A hand tap on a tank of purified water is shut by a spring-loaded stem. This part closes the outlet and keeps water away from the steel spring.

All heights are above the seat.

- Seat: a flat floor with an 8 mm hole. The chamber around it is 14.2 mm wide, growing to 15 mm at a ledge 20 mm up.
- Bonnet: a ceiling at 22 mm in a 20 mm bore. The joint between ledge and ceiling must not leak.
- Stem: a button 6.6 mm across from 2 to 4 mm, a 4.4 mm neck to 5.7 mm, then a 9 mm collar to 7.2 mm.
- Spring: 9 mm across, from collar to ceiling. It presses with about 13 N.
- The stem lifts 4.1 mm and must take this part with it.
- Up to 0.2 m of water stands above the seat, at 2 to 35 °C. The tank is sanitised with dilute bleach.
- Yearly need: 3,000.

Three jobs meet here: shutting the seat, sealing the bonnet and covering the spring. One bell of moulded silicone does all three, and silicone suits both water and dilute bleach.

The sole is 10.4 mm across and covers the 8 mm hole. Between the stem's collar and the seat the cup's foot is 6.0 mm thick in a space of 5.7 mm, so it is squeezed while the tap is shut. The flat ring in contact is about 20 mm², and 13 / 20 = 0.65 MPa, far above the 0.002 MPa of the water.

The button snaps into a matching hollow through a 4.2 mm neck. The rubber stretches by 6.6 / 4.2, or 57%, to let it in, and afterwards the stem lifts the sole with it.

The bell's wall is only 0.7 to 0.9 mm thick, so it folds easily over the 4.1 mm lift. It starts 0.4 mm clear of the spring. At the top a rim 2.5 mm thick is clamped in the 2.0 mm gap, a squeeze of 20%. The finished cup is stripped off its core.

The part in FreeCAD (millimetres):

```python
"""Seat cup. A silicone bell: its foot buttons onto the stem and shuts the seat, its rim seals under the bonnet."""

import FreeCAD as App
import Part
from FreeCAD import Vector

SEAT_Z = -6
BODY_TOP = 14
CEILING = 16
ROD_D = 4.4
COLLAR_Z = 1.2
BUTTON_D = 6.6


def turned(*points):
    """A solid about Z from (radius, z) corners."""
    corners = [Vector(u, 0, v) for u, v in points]
    face = Part.Face(Part.makePolygon(corners + corners[:1]))
    return face.revolve(Vector(0, 0, 0), Vector(0, 0, 1), 360)


r, button, sole, top = ROD_D / 2 - 0.1, BUTTON_D / 2 - 0.1, SEAT_Z - 0.3, CEILING + 0.25

cup = turned((0, sole), (5.2, sole), (5.6, COLLAR_Z), (6.6, BODY_TOP - 0.25), (9.6, BODY_TOP - 0.25), (9.6, top),
             (5.9, top), (4.8, COLLAR_Z - 1.5), (r, COLLAR_Z - 1.5), (r, SEAT_Z + 4), (button, SEAT_Z + 4),
             (button, SEAT_Z + 2), (0, SEAT_Z + 2))

sole_rim = [e for e in cup.Edges if isinstance(e.Curve, Part.Circle) and abs(e.CenterOfMass.z - sole) < 0.001]
result = cup.makeFillet(0.5, sole_rim)
Part.show(result)
```
